An underwater vehicle is heavy at the bow, and a float under each front corner of its deck must give at least 1 N of net lift in sea water, down to 500 m. Measure from the corner formed by the deck's front edge and a line 2 mm inside the side plate, x inboard and y aft; the other corner is its mirror image. The 12 mm deck has a 3.2 mm hole at (19, 19), with a 10 mm access hole below it in the floor, 161 mm under the deck. A screw head 5.5 mm across and 2.4 mm high hangs from the deck at (3.3, 23). A thruster duct, 86 mm across, runs at 45° to both edges, its axis 89.1 mm from the corner and 50 mm below the deck. A 5.6 mm cable lies against the deck on that side, 45 to 47 mm from the corner. Yearly need: 4,800.

At 500 m soft foam would collapse, so this is epoxy syntactic foam of 0.36 g/cm³, cast in a mould and sealed. About 0.18 litre lifts 0.18 × 0.665 × 9.81 = 1.2 N.

The plan is a 50 mm square with its inner corner cut at 45°. That face stays 45 mm from the duct's axis, 2 mm clear of the duct. The block hangs 126 mm down, with 1° of draft so that it leaves the mould.

The plan is symmetrical about its diagonal, and the screw-head recess is repeated on the other side. One shape therefore serves both corners. A 7 mm radius cove along the top of the sloping face clears the cable.

One screw holds the float. Its head and washer sit up an 11 mm well, under 28 mm of foam, so a 38 mm screw is long enough and a screwdriver reaches it through the floor.

The model, in CadQuery:

```python
"""Bow float."""

import math
import cadquery as cq

CLEAR = {2: 2.4, 2.5: 2.9, 3: 3.4, 4: 4.5, 5: 5.5}
FAIRING_X = (55, 149.5)
UNDER_H = 126
UNDER_DRAFT = 1
UNDER_R = 4
JET_ROOM = 45
BOW_CORNER, BOW_SIDE, BOW_R, BOW_SCREW_IN, BOW_COVE = (148, -195), 50, 18, 19, 7
FLOAT_WELL = (11, 28)
HEAD_ROOM = (7, 3.5)
BOSS_IN = 4.8
FAIRING_BOSSES = [(FAIRING_X[0] + BOSS_IN, y) for y in (55, 163)] + [(FAIRING_X[1] - BOSS_IN, y) for y in (52, 172)]
VECTOR_AT = (102, 115)


def beside_jet(offset):
    """x + |y| along a line that runs so far outboard of a level thruster's axis. It counts from the vehicle's middle, as do BOW_CORNER, VECTOR_AT and the FAIRING constants; BOW_SCREW_IN and BOW_FACE count from the float's corner."""
    return sum(VECTOR_AT) + offset * math.sqrt(2)


def float_well(x, y):
    """The room for a screw and its washer, from below."""
    (width, floor), taper = FLOAT_WELL, math.tan(math.radians(UNDER_DRAFT / 2))
    return (
        cq.Workplane("XZ", origin=(x, y, 0))
        .polyline([
            (0, 0),
            (CLEAR[4] / 2, 0),
            (CLEAR[5] / 2, -floor),
            (width / 2, -floor),
            (width / 2 + (UNDER_H - floor) * taper, -UNDER_H),
            (0, -UNDER_H),
        ])
        .close()
        .revolve(360, (0, 0), (0, 1))
    )


BOW_FACE = BOW_CORNER[0] - BOW_CORNER[1] - beside_jet(JET_ROOM)  # x + y on the face toward the thruster


def head_rooms():
    """Room for the screw heads that hang from the deck, each from its middle toward the float's edge."""
    a, b = BOW_CORNER[0] - FAIRING_BOSSES[-1][0], -BOW_CORNER[1] - FAIRING_BOSSES[-1][1]
    width, depth = HEAD_ROOM
    return (
        cq.Workplane("YX")
        .moveTo(a - width / 2, b)
        .slot2D(2 * width, width)
        .moveTo(b, a - width / 2)
        .slot2D(2 * width, width, 90)
        .extrude(depth, taper=5)
    )


def cable_cove():
    """A cove in which the thruster's cable lies."""
    along = cq.Plane(origin=(BOW_FACE / 2, BOW_FACE / 2, 0), xDir=(0, 0, 1), normal=(1, -1, 0))
    return cq.Workplane(along).circle(BOW_COVE).extrude(BOW_FACE, both=True)


def bow_body():
    """Hangs under a front corner of the deck, beside the level thruster, and lifts the heavy bow. The origin is that corner; one piece serves both sides."""
    short = BOW_FACE - BOW_SIDE
    plan = (
        cq.Sketch()
        .polygon([(0, 0), (BOW_SIDE, 0), (BOW_SIDE, short), (short, BOW_SIDE), (0, BOW_SIDE), (0, 0)])
        .vertices(">X or >Y")
        .fillet(UNDER_R)
        .reset()
        .vertices("<XY")
        .fillet(BOW_R)
        .reset()
    )
    # the plan is symmetric about x = y, and YX faces down
    block = cq.Workplane("YX").placeSketch(plan).extrude(UNDER_H, taper=UNDER_DRAFT)
    return block.cut(float_well(BOW_SCREW_IN, BOW_SCREW_IN))


result = bow_body().cut(head_rooms()).cut(cable_cove())
```
